- Two of these carry a welded aluminium feed hopper on two cross rails that stand on load cells. 400 a year.
- Datum for each: the rail's top and its outer face. The rails are 30 square and 496 long.
- Each rail has two M6 threads in its outer face, 15 below the top and 392 apart.
- The hopper's lower edges lie 6 above the rails. At the front, a 3 mm plate stands 2 to 5 outside the rail's outer face. At the back, a 2 mm wall stands 29 to 31 inside it.
- The front sill is fixed to its rail. The back one must move 4 either way, front to back, so that welding errors don't load the cells; it rides there on 10 mm sleeves. At both ends, each M6 screw has a washer 17 across and 3 thick under its head.
- Load: about 700 N on each, spread along the rail.
- Outdoors, with damp feed dust.

This is a length of angle: one leg lies on the rail under the hopper, the other hangs outside it and takes the bolts. I saw it from 6063-T6 extrusion, which welds to the hopper and needs no bending. The 6 mm wall fills the height between rail and hopper. The load comes down a little beside the rail: the front plate's middle is 3.5 mm outside it, and the back wall's is over its inner edge, or up to 4 mm past that as the sill slides. 700 N at 4 mm is 2800 N mm, which puts only about 1 N/mm² on a seat 424 mm long and 6 mm thick.

One section serves both ends. At the back, the hanging leg stands 4 mm clear of the rail, so its outer face is 10 mm out and the hopper's wall lands 39 to 41 mm in from there. A 50 mm seat leaves 9 mm beyond the wall for the weld.

The hanging leg is 30 deep, with two 11 mm holes 392 apart and 21 below the seat's top. They fit round the 10 mm sleeves with 1 mm of play. An M6 head, 10 mm across, would slip through them, so the 17 mm washers must go in at both ends: they clamp the front sill and keep the back one on its sleeves. At 424 mm long, the sill keeps 10.5 mm of metal beyond each hole.

The model, in CadQuery:

```python
"""Hopper sill. Lies on a rail, under the hopper's front plate or its back wall. The fore one is bolted tight to its rail's outer side. The aft one stands clear of
its rail and slides on two sleeves, so that what the weldments stray puts no load on the cells.
Drawn upside down: x runs inward from the sill's outer face, which is 6 outside the rail's at the front and 10 at the back;
y runs down from the seat's top, 6 above the rail's; z runs along the rail from its middle."""

import cadquery as cq

HANDS = (1, -1)  # the sill's two ends
RAIL = 30
RAIL_BOLTS = 196
SILL = (424, 50, 6, 30)
SILL_HOLE = 11

SILL_HOLES = [(SILL[2] + RAIL / 2, hand * RAIL_BOLTS) for hand in HANDS]

length, seat, wall, flange = SILL
sill = (
    cq.Workplane("XY")
    .polyline([(0, 0), (seat, 0), (seat, wall), (wall, wall), (wall, flange), (0, flange)])
    .close()
    .extrude(length / 2, both=True)
)
sill = sill.cut(cq.Workplane("YZ").pushPoints(SILL_HOLES).circle(SILL_HOLE / 2).extrude(wall))

result = sill
```
